On top of an air piston lies a ring magnet that outside switches must sense. A retainer shuts it in, passes the piston's push to the rod, and meets the cylinder's top stop. Heights are from the piston's top face.

- Rod through the middle: 11.97 across, with a 13.97 shoulder above the retainer and a small radius under that shoulder
- Magnet: 24 x 17, brittle, top face at -0.1
- Piston's bore: 14.4, flaring to 15.3 at the top; in it an O-ring of 1.5 cord, on a floor at -3, which must not creep up into the flare
- Top stop: a ring 16.7 to 19 across, hit with up to 337 N
- Cylinder bore: 25

A steel disc over the magnet would lead its field away from the switches, so this is brass, turned from bar with the stop face cut in a second chucking.

The disc is 24 across, covering the magnet and staying clear of the bore. It is 1.5 thick. It rests on the piston's rim inside the magnet, and the 0.1 gap keeps the clamping force off the brittle ring.

A nose of 14.3 x 1 reaches into the piston's bore. It leaves the O-ring a 2 mm high room and keeps it down, out of nearly all of the flare.

The hole is 12.1, an easy slide over the rod. Its upper edge has a 0.2 chamfer to clear the radius under the shoulder, so the disc seats flat.

CAD program (OpenSCAD, mm):

```openscad
// Magnet retainer.

$fn = 96;

EDGE = 0.3;  // broken edges and small lead-ins
CORD_GROOVE_DEPTH = 1.2;
PISTON_THREAD = 12;  // M12 x 1
RING_SEAT_D = PISTON_THREAD + 2 * CORD_GROOVE_DEPTH;  // the piston's bore, where the O-ring sits
NOSE_D = RING_SEAT_D - 0.1;  // on the magnet retainer; it keeps the O-ring out of the lead-in
NOSE_L = 1;
RETAINER_D = 24;
RETAINER_HOLE_D = 12.1;
RETAINER_T = 1.5;
RETAINER_EDGE = 0.2;  // clears the radius under the rod's shoulder


// Half the section of a round piece or hole, from [diameter, z] corners.
module half_section(corners) {
    polygon([for (c = corners) [c[0] / 2, c[1]]]);
}


module retainer() {
    rotate_extrude()
        half_section([
            [RETAINER_HOLE_D, -NOSE_L], [NOSE_D, -NOSE_L], [NOSE_D, 0], [RETAINER_D, 0],
            [RETAINER_D, RETAINER_T - EDGE], [RETAINER_D - 2 * EDGE, RETAINER_T],
            [RETAINER_HOLE_D + 2 * RETAINER_EDGE, RETAINER_T], [RETAINER_HOLE_D, RETAINER_T - RETAINER_EDGE]
        ]);
}

retainer();
```
